- Centres a heavy choke ring on the single M5 bolt that clamps it to an earthed aluminium plate, and keeps the winding away from that bolt.
- Datum: bolt axis and the top of the lower pad. The wound ring has a 37 mm bore and is 43 mm high.
- A 2 mm silicone pad lies under the ring and another over it, both reaching in to the bolt. The bolt squeezes them to 1.7 mm under the ring; within the bore they keep their full thickness, which leaves 42.4 mm between them.
- The clamping force must go through pads and ring only.
- The ring weighs about 0.9 kg: a 600 g core and some 270 g of copper. The bush takes its sideways knocks in transport.
- The enamelled winding is on a 280 V bus and runs warm, in a fan's airflow.
- It is dropped into the bore by hand before the upper pad and the bolt.
- One per unit, 600 a year.

This is a plain insulating spacer, so I saw it from phenolic rod and drill it. Phenolic insulates, and it stays stiff beside a warm winding. At 600 a year a mould for such a simple shape isn't worth buying.

The diameter is 36 mm, which leaves 0.5 mm all round in the 37 mm bore. It drops in without scraping the enamel. The 5.5 mm hole leaves 0.25 mm round the bolt, so the ring can sit at most 0.75 mm off centre.

The length matters most. There is 42.4 mm between the pads, and the bush is 42 mm long. The 0.4 mm left over means that it never carries the clamping force. A bush of 43 mm would press into the pads and take load from the ring.

Between winding and bolt there is (36 − 5.5) / 2 = 15 mm of solid phenolic, far more than 280 V needs. It follows from filling the bore.

The part in FreeCAD (millimetres):

```python
"""Link bush."""

import FreeCAD as App
import Part
from FreeCAD import Vector

CLEAR = {3: 3.4, 4: 4.5, 5: 5.5}
LINK_BUSH = (36, 42)

outside = LINK_BUSH[0]
bore = CLEAR[5]
height = LINK_BUSH[1]

part = Part.makeCylinder(outside / 2, height)
hole = Part.makeCylinder(bore / 2, height + 2, Vector(0, 0, -1))

result = part.cut(hole)
Part.show(result)
```
